- Closes the back of a wrist reducer, carries its motor, and sits between the reducer and the wrist's body.
- Datum: motor flange face, z = 0; reducer toward +z.
- Motor, with a shaft seal of its own: pilot Ø95, 4 long; four M8 on Ø130, first at 45°; flange corners reach radius 72; 25 N m peak.
- Reducer: flange Ø184 with its back at z = 30; behind it a Ø150 body, 15 long, with an O-ring; sixteen M8 screws on Ø167, first at 11.25°, which run on into the wrist body.
- Wrist body: face Ø186 at z = 0, bore Ø152, 5 deep, with the motor's room behind it.
- A Ø32 gear hub on the motor shaft passes through. It must run within 0.03 mm of the reducer's axis.
- The reducer's grease must stay in, and be filled from the rim at 0°.
- Case reaction: 1200 N m at peak.
- 200 a year.

Everything here is concentric, so the disc is turned from a sawn slice of C45. The motor's pilot is then ground true to the reducer's bore, because turning it from the other side would not safely hold 0.03 mm.

The reducer's body sits in a bore 16 mm deep, 1 mm more than it needs. That leaves a 14 mm web, which is thick enough to take the motor's M8 threads. A Ø40 hole lets the gear hub through with 4 mm all round. A step at the mouth of the motor's pilot bore holds an O-ring. The four M8 holes run through to the grease outside that ring, so their screws are set in thread lock, which seals the threads too.

On the motor side a thin lip, 4 mm long and Ø151.9, centres the disc in the wrist body. Its inside is Ø146, so the motor's corners clear it by 1 mm.

The sixteen screws clamp reducer, disc and body together. The grease inlet enters at 0°, midway between two of them: 83.5 × sin 11.25° = 16 mm from each.

The model, in CadQuery:

```python
"""J6 motor disc."""

import math
import cadquery as cq

HAND_LENGTH = 240  # J5 to the tool face
DRILL_POINT = 118
LEAD = 1  # lead-in chamfer of pilots and seats
WIDE_SLIP = 0.1  # off the diameter of a wide, turned spigot
RING_STEP = (2.7, 1.5)
CLEAR = {8: 9}

# An AC servo motor
MOTOR_CIRCLE, MOTOR_SCREW, MOTOR_PILOT = 130, 8, 95
MOTOR_SPIGOT = 4

# A two-stage cycloidal reducer
REDUCER_BODY = 150
REDUCER_FLANGE = (31, 53)  # from, to
CASE_CIRCLE, CASE_SCREW = 167, 8

PLUG_SIZE = 8  # grease ports, M8 x 1
PLUG_PITCH, PLUG_LENGTH = 1, 8  # pitch and length of their DIN 906 plugs


def ring_step(d, z):
    """The turned mouth of a bore that runs up from z, with the step for its O-ring."""
    wide, deep = RING_STEP
    return [(d / 2 + wide, z), (d / 2 + wide, z + deep), (d / 2 + LEAD / 2, z + deep), (d / 2, z + deep + LEAD / 2)]


FLANGE_THICK = 27
TILT_R = 93
TILT_FRONT = -130
TILT_SPIGOT = 152
J6_X = FLANGE_THICK - HAND_LENGTH
DISC6_THICK, DISC6_WEB = TILT_FRONT - J6_X - REDUCER_FLANGE[1], 14
DISC6_PROFILE = [(20, MOTOR_SPIGOT + 1), (MOTOR_PILOT / 2, MOTOR_SPIGOT + 1), *ring_step(MOTOR_PILOT, 0)[::-1], (73, 0), (73, -4),
                 ((TILT_SPIGOT - WIDE_SLIP) / 2 - 0.5, -4), ((TILT_SPIGOT - WIDE_SLIP) / 2, -3.5),
                 ((TILT_SPIGOT - WIDE_SLIP) / 2, 0), (TILT_R, 0), (TILT_R, DISC6_THICK), (REDUCER_BODY / 2 + LEAD, DISC6_THICK),
                 (REDUCER_BODY / 2, DISC6_THICK - LEAD), (REDUCER_BODY / 2, DISC6_WEB), (20, DISC6_WEB)]

# A long grease passage, closed by a flush plug
inlet_depth = TILT_R - 32  # runs on as a channel in the web's face
inlet_thread = PLUG_LENGTH + 4 * PLUG_PITCH
inlet_core = (PLUG_SIZE - PLUG_PITCH) / 2
inlet_tip = inlet_core / math.tan(math.radians(DRILL_POINT / 2))
inlet = (
    cq.Workplane("XZ", origin=(TILT_R, 0, DISC6_WEB))
    .polyline([(0.5, 0), (0.5, PLUG_SIZE / 2), (-inlet_thread, PLUG_SIZE / 2), (-inlet_thread, inlet_core),
               (-inlet_depth, inlet_core), (-inlet_depth - inlet_tip, 0)])
    .close()
    .revolve(360, (0, 0, 0), (1, 0, 0))
)

top = cq.Workplane("XY", origin=(0, 0, DISC6_THICK))
disc = (
    cq.Workplane("XZ")
    .polyline(DISC6_PROFILE)
    .close()
    .revolve(360, (0, 0, 0), (0, 1, 0))
    .copyWorkplane(top)
    .polarArray(MOTOR_CIRCLE / 2, 45, 360, 4)
    .hole(MOTOR_SCREW)
    .copyWorkplane(top)
    .polarArray(CASE_CIRCLE / 2, 11.25, 360, 16)
    .hole(CLEAR[CASE_SCREW])
    .cut(inlet)
)

result = disc
```
